- Carries a robot's two charging contacts and its docking receiver behind a window in the rear cover.
- Datum: centre of the window, on the cover's inner face; the cover is 3 mm thick, but 2.4 mm from 13 mm below the datum upward, where its outside is sunk 0.6 mm.
- Window: 42 mm wide, 50 mm high.
- Cover's screw bosses: 7 mm high, for 2.9 mm screws, 31 mm to each side.
- Contacts: two brass strips, 32 × 12 × 3 mm, lying level 14 mm above and below the datum, flush with the cover's outside where it isn't sunk. Each has M3 threads 10 mm to either side.
- Supply: a ring terminal behind one end of each strip, joined to it through a brass spacer 5 mm in diameter and 3 mm long. No plastic may lie in that joint.
- Receiver: 6 mm nose, 3 mm long, at the datum.
- Electrical: 29.2 V, 8 A for hours.
- Force: up to 120 N if the robot drives hard against its dock.
- 3000 a year.

Heat from a poor contact is the main risk here, so the block is moulded in flame-retardant ABS V0 and leaves the current path all metal. Its front wall is 3 mm thick, exactly the spacers' length, which with a plain back would leave nothing for tolerance: a wall moulded 0.1 mm too thick would hold the terminal off its spacer and put plastic in the joint. So the wall's back is sunk 0.2 mm under each terminal, to 2.8 mm, over a field 10 mm high that runs from 5 mm outside the spacer's centre to 10 mm inside it. Each spacer passes through a 5.2 mm hole and touches both strip and terminal, so plastic that creeps can't loosen the joint. The strips' other ends are held by screws through 3.4 mm holes.

The shape is a shallow cup with a flange. The flange rests on the cover's bosses, 7 mm back, and the cup brings the front wall level with the cover's inner face. Strips 3 mm thick then lie flush outside, and 0.6 mm proud where the cover is sunk. The face is 40 by 48 mm, and the 74 by 54 mm flange reaches past the screws.

The receiver's nose fits a 6.1 mm hole in the middle. All holes run in the direction of draw, so the mould needs no slides.

CAD program (CadQuery, mm):

```python
"""Contact block. The origin is the datum; z points out through the window, and y up."""

import cadquery as cq

WALL = 3
BOTH = (1, -1)
CONTACT_PITCH = 28
CONTACT_WINDOW = (42, 50)
CONTACT_SCREW_X = 31
STRIP_SCREW_X = 10
CONTACT_FLANGE = 2.5
SPACER_D = 5
TERMINAL_SINK = 0.2  # keeps a wall moulded slightly thick off the terminals
DOOR_BOSS = 7
CLEAR = {3: 3.4, 4: 4.5, 5: 5.5, 6: 6.6, 8: 9}  # ISO 273 medium


def pair(pitch, centre=(0, 0)):
    """Two holes, one above the other (along y)."""
    return [(centre[0], centre[1] + j * pitch / 2) for j in BOTH]


def at_z(z):
    return cq.Workplane("XY", origin=(0, 0, z))


def contact_cup(inset):
    w, h = (size / 2 - 1 - inset for size in CONTACT_WINDOW)
    sections = [
        cq.Sketch()
        .rect(2 * (w + d), 2 * (h + d))
        .vertices()
        .fillet(5 - inset + d)
        .moved(cq.Location((0, 0, z)))
        for z, d in ((-12, 0.3), (-inset, 0))
    ]
    return cq.Workplane("XY").placeSketch(*sections).loft()


flange = (
    at_z(-DOOR_BOSS - CONTACT_FLANGE)
    .box(2 * (CONTACT_SCREW_X + 6), 54, CONTACT_FLANGE, centered=(True, True, False))
    .edges("|Z")
    .fillet(5)
)
below = at_z(-DOOR_BOSS - CONTACT_FLANGE).rect(100, 100).extrude(-10)

# sunk fields under the terminals, whose barrels point inward
fields = (
    at_z(-WALL - 1)
    .pushPoints(pair(CONTACT_PITCH, (STRIP_SCREW_X - 2.5, 0)))
    .rect(15, 10)
    .extrude(1 + TERMINAL_SINK)
)

screws = pair(CONTACT_PITCH, (-STRIP_SCREW_X, 0)) + [(s * CONTACT_SCREW_X, 0) for s in BOTH]
screw_holes = at_z(0).pushPoints(screws).circle(CLEAR[3] / 2).extrude(-12)
spacer_holes = (
    at_z(0)
    .pushPoints(pair(CONTACT_PITCH, (STRIP_SCREW_X, 0)))
    .circle((SPACER_D + 0.2) / 2)
    .extrude(-WALL)
)
centre_hole = at_z(0).circle(6.1 / 2).extrude(-WALL)

result = (
    contact_cup(0)
    .union(flange)
    .cut(below)
    .cut(contact_cup(WALL))
    .cut(fields)
    .cut(screw_holes)
    .cut(spacer_holes)
    .cut(centre_hole)
)
```
